Locking pliers grip oil filter canisters between two jaws. This one doesn't move: it is carried in the sheet-metal handle. Positions are from the other jaw's pivot, x toward the handle's tail, y toward its back.

Requirements:
- Seat canisters of 60 mm (centre near (-70, -27)) to 115 mm (centre near (-55, -51)) without rocking, and bite into an oily painted shell.
- Carry 2,000 N of grip, up to 93 mm ahead of the rear rivet.
- Fit a channel 8.2 mm wide inside, on two 5 mm rivets at (-10, 11.7) and (13.4, 6.3).
- The inside of the channel's back passes y = 19.6 at x = -21, 18.3 at x = 0 and 14.4 at x = 28. It is pressed, and not accurate enough to locate on.
- Clear the moving jaw's boss, 5.2 mm in radius about the pivot and unmachined.
- Whole tool under 25 mm thick.
- 20,000 a year.

A long, slim hook under 2,000 N needs a hard, tough steel with its grain along the curve: 42CrMo4, drop forged and hardened to 48 HRC. The forging parts in its middle plane with 5 degrees of draft.

Two rows of four teeth stand 34 degrees apart, so any canister in the range touches both rows. They are broached, at 4 mm pitch and 2.1 mm deep: the 0.5 mm root radius takes 0.3 mm off the sharp 2.4 mm. The nose is 11 mm thick to spread the bite, and a ramp leads down to the 8 mm body that enters the channel. The body is forged with stock on its sides and ground to 8 mm, as a drop forging's thickness varies by more than the 0.2 mm of play in the channel. Behind the last tooth the cut ends in a 6 mm radius, so that no sharp corner weakens the jaw.

The tang is drilled for its rivets, which alone locate it. Its unmachined back stays about 1.4 mm off the channel, and its underside 1.1 mm off the other jaw's boss. A round spine of 3.9 mm radius along the back deepens the neck, where the jaw bends most: 2,000 N x 69.6 mm = 139 Nm at the front rivet. Each side has a shallow oval panel.

The part in CadQuery (millimetres):

```python
"""Fixed jaw."""

import math
import cadquery as cq


def polar(start, length, angle):
    return start[0] + length * math.cos(math.radians(angle)), start[1] + length * math.sin(math.radians(angle))


ORIGIN = (0, 0)
AXIS_Y = 5.3  # axis of the handle's round grip
TANG_RIVETS = [(-10, 11.7), (13.4, 6.3)]
RIVET_HOLE = 5.1
JAW_T, NOSE_T = 8, 11  # the cheeks are riveted tight on the fixed jaw
DRAFT, EDGE_R, RAMP, RAMP_R = 5, 0.6, 3, 1.5
PANEL, PANEL_DEPTH = (17, 6.2), 0.5
TEETH, TOOTH_PITCH, TOOTH_DEPTH, ROOT_R = 4, 4, 2.4, 0.5
HOLLOW_R = 6  # behind the last tooth, so that no sharp corner weakens the jaw; forged and broached alike, so that the cut runs out without a step
BOSS_R, BOSS_GAP = 5.2, 1.1  # the moving jaw's boss round its pivot, and its room under the tang: both stay as forged
FIXED_JAW_BACK = [(-22, 21.7, 1.5), (-50, 21.4, 130), (-78.5, 14.5, 85), (-99.5, 3.5, 50), (-108.5, -8.5, 2), (-108.5, -14, 2)]
FIXED_JAW_PAD = [(-105, -19, 1.5), (-100.5, -18.5, 1.5), (-92, -8, 1.5), (-92.5, -4.5, 1.5), (-83, 2, 1.5), (-79.5, 0.5, 1.5), (-67, 4, 1.5)]
FIXED_JAW_ARCH = [(-63.5, 10.5, HOLLOW_R), (-45.5, 10.3, 80), (-17.6, 0, 1.5)]
TANG = [(-13, 0.7, 3), (-4, BOSS_R + BOSS_GAP, 16), (3.8, BOSS_R + BOSS_GAP, 6.5), (10, 1, 2), (16, 1, 2), (20, 4, 2), (20, 10.5, 2), (0, 13.5, 40), (-21.5, 14.9, 1)]
SPINE_R, SPINE_FROM, SPINE_TO, SPINE_ROOT_R = 3.9, 0.6, 39, 1.5  # the tang's round back, measured along the handle's; it deepens the neck
SPINE_GAP = 1.5  # as forged it stays clear of the handle's back: the two rivets alone place and carry the jaw
FIXED_ROWS = [((-101.2, -17.2), 50.5), ((-79.6, 1.6), 16.5)]
FIXED_FLANKS = [(-109, -18.3)], [(-94.5, -4), (-83, 3.5)], [(-64, 10.7), (-55, 8.7), (-55, -22), (-109, -22)]
FIXED_STEP, FIXED_PANEL = ((-58, 14.5), 10), ((-36, 14.3), 3)
FIXED_SHEET = 2.5
GRIP_D = 17.2
GRIP_FROM = 72
FIXED_BACK = cq.Edge.makeSpline(
    [cq.Vector(*point) for point in [(-21, 22.1), (0, 20.8), (28, 16.9), (50, 14.9), (GRIP_FROM, AXIS_Y + GRIP_D / 2)]],
    tangents=[cq.Vector(1, 0), cq.Vector(1, 0)],
)


def rounded(corners, plane="XY", inset=0):
    """A closed outline through corners (x, y, radius), moved to its left by inset."""
    outline = cq.Workplane(plane)
    for k, (x, y, radius) in enumerate(corners):
        corner = cq.Vector(x, y)
        into = (corner - cq.Vector(*corners[k - 1][:2])).normalized()
        out = (cq.Vector(*corners[(k + 1) % len(corners)][:2]) - corner).normalized()
        left_in, left_out = cq.Vector(-into.y, into.x), cq.Vector(-out.y, out.x)
        bend = left_in + left_out
        turn = math.copysign(radius, into.cross(out).z)
        centre = corner + bend * (turn / (1 + into.dot(out)))
        begin, middle, end = (
            (centre + normal * (inset - turn)).toTuple()[:2] for normal in (left_in, bend.normalized(), left_out)
        )
        outline = outline.lineTo(*begin) if k else outline.moveTo(*begin)
        if radius:
            outline = outline.threePointArc(middle, end)
    return outline.close()


def across(point, lean):
    """The upright plane through a point that looks along the direction lean."""
    return cq.Plane(cq.Vector(point), cq.Vector(polar(ORIGIN, 1, lean + 90)), cq.Vector(polar(ORIGIN, 1, lean)))


def forging(corners, thick, step, panel, stock):
    """A jaw as forged: thick nose, ramp, thin body, round edges and an oval panel in each side. stock: on each side of the body."""
    parting = rounded(corners).val()
    top = rounded(corners, inset=NOSE_T * math.tan(math.radians(DRAFT))).val().translate(cq.Vector(0, 0, NOSE_T))
    blank = cq.Solid.makeLoft([parting, top], True)

    body = thick / 2 + stock
    side = [
        (-100, NOSE_T / 2, 0),
        (0, NOSE_T / 2, RAMP_R),
        (RAMP, body, RAMP_R),
        (100, body, 0),
        (100, 2 * NOSE_T, 0),
        (-100, 2 * NOSE_T, 0),
    ]
    above = rounded(side, across(step[0], step[1] - 90)).extrude(80, both=True)
    jaw = cq.Workplane(obj=blank).cut(above)

    flanks = jaw.faces().filter(lambda face: abs(face.normalAt().z) < 0.5)
    jaw = flanks.edges().filter(lambda edge: min(end.Z for end in edge.Vertices()) > EDGE_R).fillet(EDGE_R)

    panel_plane = cq.Plane(cq.Vector(*panel[0], body), cq.Vector(polar(ORIGIN, 1, panel[1])), cq.Vector(0, 0, -1))
    jaw = jaw.cut(cq.Workplane(panel_plane).slot2D(*PANEL).extrude(PANEL_DEPTH + stock, taper=30))
    return jaw.mirror("XY", union=True)


def teeth(row, side):
    """Crests and roots of one row. With side 1 the metal lies to its left."""
    first, way = row
    points = [(*first, 0)]
    for k in range(1, TEETH):
        root = polar(polar(first, (k - 0.5) * TOOTH_PITCH, way), side * TOOTH_DEPTH, way + 90)
        points += [(*root, ROOT_R), (*polar(first, k * TOOTH_PITCH, way), 0)]
    return points


def gullet(rows, flanks, side):
    """What the broach takes from a jaw: both rows of teeth, and the flanks before, between and after them."""
    near, far = (teeth(row, side) for row in rows)
    before, between, after = flanks
    return rounded(
        [(*point, 0) for point in before]
        + near
        + [(*point, ROOT_R) for point in between]
        + far
        + [(*after[0], HOLLOW_R)]
        + [(*point, 0) for point in after[1:]]
    )


def fixed_forging(stock=0):
    length = FIXED_BACK.Length()
    spine = FIXED_BACK.trim(FIXED_BACK.paramAt(SPINE_FROM / length), FIXED_BACK.paramAt(SPINE_TO / length))
    spine = spine.translate(cq.Vector(0, -FIXED_SHEET - SPINE_GAP - SPINE_R, 0))
    start = across(spine.startPoint(), 180)
    back = cq.Workplane(start).circle(SPINE_R).sweep(spine).edges(">X").fillet(SPINE_R - 1)
    # root radius, up into the jaw's shoulder
    root_axis = -SPINE_R - SPINE_ROOT_R
    root = cq.Workplane(start).circle(SPINE_R).revolve(90, (root_axis, 0), (root_axis, -1))
    jaw = forging(FIXED_JAW_BACK + FIXED_JAW_PAD + FIXED_JAW_ARCH + TANG, JAW_T, FIXED_STEP, FIXED_PANEL, stock)
    return back.union(root).union(jaw)


rivets = cq.Workplane("XY").pushPoints(TANG_RIVETS).circle(RIVET_HOLE / 2).extrude(NOSE_T, both=True)

result = (
    fixed_forging()
    .cut(gullet(FIXED_ROWS, FIXED_FLANKS, 1).extrude(NOSE_T, both=True))
    .cut(rivets)
)
```
